Under a drone's battery drawer, two slide rails run fore and aft. They stand on two cross bars, which carry the batteries and the payload. Between the bars we want a panel that keeps the rails parallel and partly closes the bay's bottom. It carries no other load.

From the bay's centre, x across and y fore and aft:
- The rails' undersides rest on the panel. Each takes two M3 screws from below, at x ±96 mm, y ±60 mm.
- The cross bars' inner faces stand at y ±107 mm.
- The bay's side panels close against its edges at x ±110 mm.
- The bars reach 8 mm below the rails, and the payload hangs under them, so stay within that depth.

Keep it light. It works outdoors, in dust and dew. 200 a year.

With no load but the rails' spacing, stiffness in its own plane is all that counts. A 2 mm phenolic laminate sheet gives that, is light and doesn't rust. It is routed, which needs no tool for 200 a year.

The panel is 220 mm wide, to meet the side panels, and 213 mm long, which leaves 0.5 mm to each cross bar. It can't wedge between them, and stays clear of their load.

Two windows of 160 x 80 mm take out just over half of the sheet. What remains is a frame: 30 mm strips under the rails, where the screws sit, and three cross strips about 18 mm wide that hold the rails apart. The windows' corners have a 20 mm radius, which the cutter runs round in one pass and which keeps the frame from racking. The four screw holes are 3.4 mm, so the rails can be set parallel before the screws are tightened.

The part in FreeCAD (millimetres):

```python
"""Bay floor. It lies between the cross bars and keeps the rails apart."""

import FreeCAD as App
import Part
from FreeCAD import Vector

CLEAR = {2.5: 2.9, 3: 3.4, 4: 4.5}
BAY_W = 224
PANEL_T = 2
BAR = 10
BAY_IN = BAY_W / 2 - PANEL_T
BAY_POST_Y = 115
CROSS_W = 16
RAIL = 12
RAIL_SCREW_IN = 2
FLOOR_SCREW_YS = (60, -60)
RAIL_X = BAY_IN - BAR - RAIL / 2
FLOOR_SCREWS = [(s * (RAIL_X + RAIL_SCREW_IN), y) for s in (1, -1) for y in FLOOR_SCREW_YS]


def rounded_plate(x, y, width, height, radius, thickness):
    """Plate centred on (x, y), with its upright edges rounded."""
    plate = Part.makeBox(width, height, thickness, Vector(x - width / 2, y - height / 2, 0))
    upright = [e for e in plate.Edges if e.BoundBox.ZLength > thickness / 2]
    return plate.makeFillet(radius, upright)


def flat_panel(x, y0, y1, thickness, holes, windows=()):
    """x wide, from y0 to y1; holes are {diameter: points}, windows (x, y, width, height, radius)."""
    panel = rounded_plate(0, (y0 + y1) / 2, x, y1 - y0, 2, thickness)
    cutters = [rounded_plate(*window, thickness) for window in windows]
    for size, points in holes.items():
        for px, py in points:
            cutters.append(Part.makeCylinder(size / 2, thickness, Vector(px, py, 0)))
    return panel.cut(cutters)


windows, end = [(0, y, 160, 80, 20) for y in (49, -49)], BAY_POST_Y - CROSS_W / 2 - 0.5

result = flat_panel(2 * BAY_IN, -end, end, PANEL_T, {CLEAR[3]: FLOOR_SCREWS}, windows)
Part.show(result)
```
